Brake and encoder sit on the rear of a servo motor and need a cover against oil mist. It carries no load, and taking it off must not loosen the brake. There are three such motors in a robot, 900 a year.

Measure from the motor's rear face, which is Ø178. On it stands the brake, Ø134 and 48 long, and behind that the encoder, Ø56 and 26 long. Four M4 threads for the cover lie on a 164 circle.

The encoder's socket is screwed into the cover from behind, 38 off the axis and, seen from behind, 22.5° clockwise from one of the four evenly spaced threads. It has an M14×1.5 thread, 5 long, and stands 13 out. A sheet-metal box ends the room 94 from the motor's rear face. Allow for warm surroundings of 45 °C and the motor's own heat.

The cap is a plain pot, and at 900 a year a simple two-part mould pays. PA6 with 30 % glass stands the heat and the oil.

Inside it is 75 deep, 1 mm more than brake and encoder together, and 80 high outside. With the socket on top it ends 1 short of the box. The mouth is Ø138, and 1° of draft still leaves about 1 mm beside the brake's far edge.

The side wall is 3.5 thick. The end is 5, so the socket's M14×1.5 thread has three full turns; it is tapped after moulding, which spares the mould an unscrewing core.

A flange of Ø178, also 5 thick, covers the motor's rear face. It has four holes for M4 screws of its own, so the brake stays fixed when the cap comes off. There are no undercuts, so the mould needs no slides.

A bare flange would not keep the mist out: there is 116 between screws, and oil that creeps in there can make the brake slip. So the cap is set in a 1 mm bead of oil-resistant, neutral-curing silicone, laid on the motor's rear face on a Ø146 circle, between the mouth and the screws. It is squeezed flat and takes no height. Each time the cap has been off, the old bead is cleaned from both faces and a new one laid.

CAD program (build123d, mm):

```python
"""Large motor cap.

z = 0 is the face of the motor's front flange. The rear face that the cap sits on is brake_face, at z = -254; the cap reaches from there to z = -334.
Its flange is set in a 1 mm bead of silicone on a 146 circle, which keeps oil mist off the brake; the bead is not drawn.
"""

import math
from collections import namedtuple
from functools import cache
from build123d import *

Facing = namedtuple("Facing", "name at d inner", defaults=(0,))  # a ring
Flat = namedtuple("Flat", "name at length width height", defaults=(3,))  # a rectangular pad
Bore = namedtuple("Bore", "name at d depth below cored", defaults=(0, True))  # below: diameter that is open under its floor
Holes = namedtuple("Holes", "name at spots d depth kind sunk", defaults=("drill", None))  # drill, tap or ream; sunk: counterbore (d, depth)
Flank = namedtuple("Flank", "name at path height")  # a wall that the side of an end mill cuts; at: the floor of that cut; path: the corners of the mill's centre
Keyway = namedtuple("Keyway", "name at length width depth")
Groove = namedtuple("Groove", "name at d width depth")  # for an O-ring, in a face
Underside = namedtuple("Underside", "name at size cutter")  # a square face that looks away from the tool, reached through a bore by a disc cutter
Backface = namedtuple("Backface", "name at d inner cutter")  # a ring behind a flange, reached round its edge by a disc cutter
Round = namedtuple("Round", "u v r")  # in an outline: a boss that the edge runs round, or a hollow if r is negative
Screw = namedtuple("Screw", "pitch head clear sink key")
STOCK = 3  # machining stock on castings
FLANK_R = 10  # of the end mill
LEAD_IN = 0.6
REAMING = 0.3
FINE_PITCH = 2
SCREWS = {3: Screw(0.5, 5.5, 3.4, 6.5, 2.5), 4: Screw(0.7, 7, 4.5, 8, 3), 5: Screw(0.8, 8.5, 5.5, 10, 4), 6: Screw(1, 10, 6.6, 11, 5),
          8: Screw(1.25, 13, 9, 15, 6), 10: Screw(1.5, 16, 11, 18, 8), 12: Screw(1.75, 18, 13.5, 20, 10), 16: Screw(2, 24, 17.5, 26, 14)}
PLUG_M, PORT_M = 9.73, 13.16  # pipe threads Rp 1/8 and G 1/4; the cap has neither
PITCH = {m: s.pitch for m, s in SCREWS.items()} | {PLUG_M: 0.907, PORT_M: 1.337, 14: 1.5, 20: 1.5, 33: FINE_PITCH}  # M14 and M20 are fine, for sockets
WAYS = {"up": ((1, 0, 0), (0, 0, 1)), "down": ((1, 0, 0), (0, 0, -1)), "near": ((1, 0, 0), (0, -1, 0)),
        "far": ((1, 0, 0), (0, 1, 0)), "front": ((0, -1, 0), (-1, 0, 0)), "rear": ((0, 1, 0), (1, 0, 0))}


def on(way, x=0, y=0, z=0):
    """The plane through a point that faces up, down, near (-y), far, front (-x) or rear."""
    return Plane((x, y, z), *WAYS[way])


def polar(r, angle):
    return r * math.cos(math.radians(angle)), r * math.sin(math.radians(angle))


def ring(circle, count, start=None):
    """Spots on a bolt circle; without a start they straddle the axes."""
    return [polar(circle / 2, (180 / count if start is None else start) + 360 * k / count) for k in range(count)]


def tapped(name, at, spots, m, depth):
    return Holes(name, at, spots, m, depth, "tap")


Motor = namedtuple("Motor", "name frame corner pilot rise bolts bolt_m shield tube stator stack coil length plate tie_m shaft reach end_m "
                            "front rear seal rotor key brake brake_key brake_m encoder socket o_ring torque hold kw amps")
LARGE = Motor("Large", 180, 26, 114.3, 4, 200, 12, 24, 178, 150, 150, 16, 212, 18, 6, 35, 70, 10,
              (40, 80, 18), (30, 62, 16), (40, 55, 7), (46, 92), (10, 8, 50), (28, 134, 48), (8, 7, 18), 6, (12, 56, 26), 30, (125, 3), 35, 72, 7, 25)
SPIGOT = 4  # of both shields, in the housing
CAP_WALL, CAP_END = 3.5, 5
CAP_M = 4


def rear_face(m):
    return -m.shield - m.length


def brake_face(m):
    return rear_face(m) - m.plate


def cap_end(m):
    return brake_face(m) - m.brake[2] - m.encoder[2] - 1 - CAP_END


def cap_spots(m):
    return ring((m.tube + m.stator) / 2, 4, 67.5)


def socket_seats(m):
    """Where the power socket and the encoder socket are screwed in."""
    return Plane((m.tube / 2, 0, rear_face(m) + SPIGOT + 10.5), (0, 0, -1), (1, 0, 0)), on("down", 0, -m.encoder[1] / 2 - 10, cap_end(m))


def cap_cuts(m):
    return [tapped("encoder socket", socket_seats(m)[1], [(0, 0)], 14, -CAP_END)]


def flat_face(edges):
    face = Face(Wire(edges))
    return face if face.normal_at().Z > 0 else Face(face.wrapped.Reversed())


def outline(corners):
    """A face through corners (u, v), or (u, v, radius) where they are rounded; with Rounds among them it runs anticlockwise."""
    runs, turns = [], []
    for a, b in zip(corners, [*corners[1:], corners[0]]):
        ra, rb = (c.r if isinstance(c, Round) else 0 for c in (a, b))
        heading = math.atan2(b[1] - a[1], b[0] - a[0]) + math.asin((ra - rb) / math.dist(a[:2], b[:2]))
        out = Vector(math.sin(heading), -math.cos(heading))
        runs.append((Vector(*a[:2]) + out * ra, Vector(*b[:2]) + out * rb, Vector(-out.Y, out.X)))
    for k, c in enumerate(corners):
        (_, arrive, come), (leave, _, go) = runs[k - 1], runs[k]
        back = c[2] * math.tan(math.radians(come.get_angle(go)) / 2) if len(c) > 2 and not isinstance(c, Round) else 0
        turns.append((arrive - come * back, come, leave + go * back))
    edges = []
    for k, (start, come, end) in enumerate(turns):
        edges.append(Edge.make_line(turns[k - 1][2], start))
        if (end - start).length > 1e-6:
            edges.append(Edge.make_tangent_arc(start, come, end))
    return flat_face(edges)


def wrap(circles, inset=0):
    """A face whose edge runs anticlockwise round circles (u, v, radius), like a belt."""
    return outline([Round(u, v, r - inset) for u, v, r in circles])


def block(u0, u1, v0, v1, r=0):
    return outline([(u, v, r) for u, v in ((u0, v0), (u1, v0), (u1, v1), (u0, v1))])


def pad(length, width, r=0):
    return block(-length / 2, length / 2, -width / 2, width / 2, r)


def oval(gap, d):
    """An upright pad for two holes."""
    return wrap([(0, -gap / 2, d / 2), (0, gap / 2, d / 2)])


def spun(corners, at=Plane.XY):
    """A solid of revolution about a plane's normal, from corners (radius, height)."""
    return at * Solid.revolve(Plane.XZ * outline(corners), 360, Axis.Z)


def tube(at, d, low, high, inner=0):
    return spun([(inner / 2, low), (d / 2, low), (d / 2, high), (inner / 2, high)], at)


def blind(f):
    """A tapped or reamed hole is blind, unless its depth is negative: then it runs through that much metal."""
    return f.kind != "drill" and f.depth > 0


def drill_depth(f):
    return abs(f.depth) + blind(f) * ((1.6 if f.d == PORT_M else 3) * PITCH[f.d] if f.kind == "tap" else 0.51)


def cutter(f):
    """The solids that a machined feature takes away."""
    if isinstance(f, Facing):
        return [tube(f.at, f.d, 0, STOCK + 2, f.inner)]
    if isinstance(f, Flat):
        return [Solid.extrude(f.at * pad(f.length, f.width, 10), f.at.z_dir * (f.height + 2))]
    if isinstance(f, Flank):
        return [Solid.extrude(f.at * wrap([(*a, FLANK_R), (*b, FLANK_R)]), f.at.z_dir * (f.height + 2)) for a, b in zip(f.path, f.path[1:])]
    if isinstance(f, Keyway):
        return [Solid.extrude(f.at.offset(1) * oval(f.length - f.width, f.width), f.at.z_dir * -(f.depth + 1))]
    if isinstance(f, Groove):
        return [tube(f.at, f.d + f.width, -f.depth, 0.01, f.d - f.width)]
    if isinstance(f, Underside):
        return [Solid.extrude(f.at * pad(f.size, f.size, f.cutter / 2), f.at.z_dir * -(STOCK + 2))]
    if isinstance(f, Backface):
        return [tube(f.at, f.d, -STOCK - 2, 0, f.inner)]
    if isinstance(f, Bore):
        r, low = f.d / 2, -f.depth - (f.below > f.d)
        return [spun([(0, low), (r, low), (r, -LEAD_IN), (r + LEAD_IN, 0), (r + LEAD_IN, 0.01), (r, 0.01), (r, STOCK + 2), (0, STOCK + 2)], f.at)]
    r, depth = f.d / 2, drill_depth(f)
    if blind(f):
        core = r - (PITCH[f.d] if f.kind == "tap" else REAMING) / 2
        section = [(0, -depth), (core, -depth), (core, -f.depth), (r, -f.depth)]
    else:
        section = [(0, -depth - 1), (r, -depth - 1)]
    if f.sunk:
        section += [(r, -f.sunk[1]), (f.sunk[0] / 2, -f.sunk[1])]
    hole = spun([*section, (section[-1][0], STOCK), (0, STOCK)])
    return [hole.moved(f.at.location * Pos(u, v)) for u, v in f.spots]


def machine(features):
    """Cuts the features from the part that is being built."""
    for f in features:
        add(cutter(f), mode=Mode.SUBTRACT, clean=False)


@cache
def cap_moulding(m):
    face, end, inner = brake_face(m), cap_end(m), m.brake[1] / 2 + 2
    lean = (face - end) * math.tan(math.radians(1))
    with BuildPart() as cap:
        revolve(Plane.XZ * outline([(inner, face), (m.tube / 2, face), (m.tube / 2 - 0.1, face - CAP_END), (inner + CAP_WALL, face - CAP_END), (inner + CAP_WALL - lean, end, 6),
                                    (0, end), (0, end + CAP_END), (inner - lean, end + CAP_END, 2)]), Axis.Z)
        with Locations(*((u, v, face) for u, v in cap_spots(m))):
            Hole(SCREWS[CAP_M].clear / 2, CAP_END + 0.01)
    return cap.part


m = LARGE
blank = cap_moulding(m)
cuts = cap_cuts(m)

with BuildPart() as piece:
    add(blank)
    machine(cuts)

result = piece.part
```
